A wafer lift slides on a ground stainless rod of 7.92 mm diameter, and this part guides it from a 12 mm hole in the lift's 8 mm aluminium platform. Measured from the bracket on which the rod stands, the platform's top face moves between 22 and 54 mm, and the part itself must end the travel both ways, against the bracket below and against a 12 mm clip on the rod at 56 mm. The lift carries 10 N at a point 55 mm to the side of its lead screw, which can push 200 N, and a second rod only steadies it, so this guide takes the whole tilting moment, in air at about 60 °C; 200 a year.

The guide must resist 10 × 55 = 550 N·mm of tilt without jamming. Over a length of 24 mm that puts 550 / 24 = 23 N on each end. With friction at 0.15 the drag is 2 × 23 × 0.15 = 7 N, against 200 N available. A 12 mm bush would double both figures.

The same 24 mm sets the travel: 56 − 24 = 32 mm between bracket and clip.

It is turned from phosphor bronze, which slides well on the stainless rod. The bore is reamed to 8 mm after the bush is pressed into the platform, as the press fit closes it there by about 0.02 mm. So the play is 0.08 mm, or 0.08 / 24 × 55 = 0.18 mm of height at the load.

The body is 12.05 mm in diameter and is pressed into the 12 mm hole. A flange 15 mm across and 2 mm thick seats on the platform and takes the push of the upper stop. Chamfers of 0.5 mm at the lower end lead the bush into the platform and onto the rod.

The part in OpenSCAD (millimetres):

```openscad
// Bush that guides the platform. z = 0 is the platform's top face, on which the flange seats; the bracket lies below.
// The bush on the second rod is bored wide and only steadies and stops the platform, so the rods need not be parallel

$fn = 96;

BUSH_BORE = 8;
BUSH_D = 12;
BUSH_L = 24;
BUSH_FLANGE = 15;
BUSH_LIP = 2;
BUSH_TIGHT = 0.05;
bore = BUSH_BORE;
chamfer = 0.5;

module bush() {
    r = (BUSH_D + BUSH_TIGHT) / 2;
    bottom = BUSH_LIP - BUSH_L;

    rotate_extrude()
        polygon([
            [bore / 2 + chamfer, bottom],
            [r - chamfer, bottom],
            [r, bottom + chamfer],
            [r, 0],
            [BUSH_FLANGE / 2, 0],
            [BUSH_FLANGE / 2, BUSH_LIP],
            [bore / 2, BUSH_LIP],
            [bore / 2, bottom + chamfer]
        ]);
}

bush();
```
